- Sheet of a motor's rotor core: carries magnets and passes their flux and torque to the shaft.
- Shaft: 28.03 mm, with a groove 4 mm wide and 2 mm deep.
- Eight flat-backed magnets round the core in each of two rows, each 15.4 mm wide, 4.2 mm thick and 42 mm long, backs 20.5 mm from the axis. They are bonded on and wrapped.
- The rows must sit 7.5° apart, to cancel cogging.
- Inside of the wrap between magnets: 46.6 mm.
- 18 N m peak, 4,500 rpm, hot.
- Total core length 84 mm; 8,000 motors a year.

I want one sheet for both rows. Its eight flats are turned 3.75° from the tab that enters the shaft's groove. The second half of the core is turned over, which puts its flats 3.75° the other way, and the rows end up 7.5° apart with a single die.

The sheet is 0.35 mm M270-35A, 240 to a motor. Bore and outline are cut in one stroke so that they run true. The bore is 28 mm, so the 28.03 shaft holds the stack by its press fit. The tab is 3.9 mm wide in a 4 mm groove and only clocks it.

Between the flats stand nibs 0.8 mm high, which place each magnet with 0.1 mm to spare on each side. At a flat, 6.5 mm of iron lies over the bore for half a magnet's flux, which comes from a width of 7.7 mm.

The part in FreeCAD (millimetres):

```python
"""Rotor lamination."""

import math
import FreeCAD as App
import Part
from FreeCAD import Vector

SHEET = 0.35
POLES = 8
STAGGER = 7.5
CORE_FLAT = 20.5
NIB = 0.8
MAGNET_W = 15.4
MAGNET_PLAY = 0.1
TAB_W, TAB_DEEP, TAB_PLAY = 4, 2, 0.1
CORE_SEAT = 28


def turned(x, y, degrees):
    c, s = math.cos(math.radians(degrees)), math.sin(math.radians(degrees))
    return x * c - y * s, x * s + y * c


def rotor_corners():
    """Eight magnet seats with nibs between them, half the stagger off the tab: the second stack is turned over."""
    half = MAGNET_W / 2 + MAGNET_PLAY
    seat = [(CORE_FLAT + NIB, -half), (CORE_FLAT, -half), (CORE_FLAT, half), (CORE_FLAT + NIB, half)]
    return [turned(x, y, STAGGER / 2 + 360 * k / POLES) for k in range(POLES) for x, y in seat]


corners = [Vector(x, y, 0) for x, y in rotor_corners()]
sheet = Part.Face(Part.makePolygon(corners + corners[:1])).extrude(Vector(0, 0, SHEET))
sheet = sheet.cut(Part.makeCylinder(CORE_SEAT / 2, SHEET))
tab = Part.makeBox(
    2 * TAB_DEEP, TAB_W - TAB_PLAY, SHEET,
    Vector(CORE_SEAT / 2 - TAB_DEEP + 3 * TAB_PLAY, -(TAB_W - TAB_PLAY) / 2, 0),
)

result = sheet.fuse(tab).removeSplitter()
Part.show(result)
```
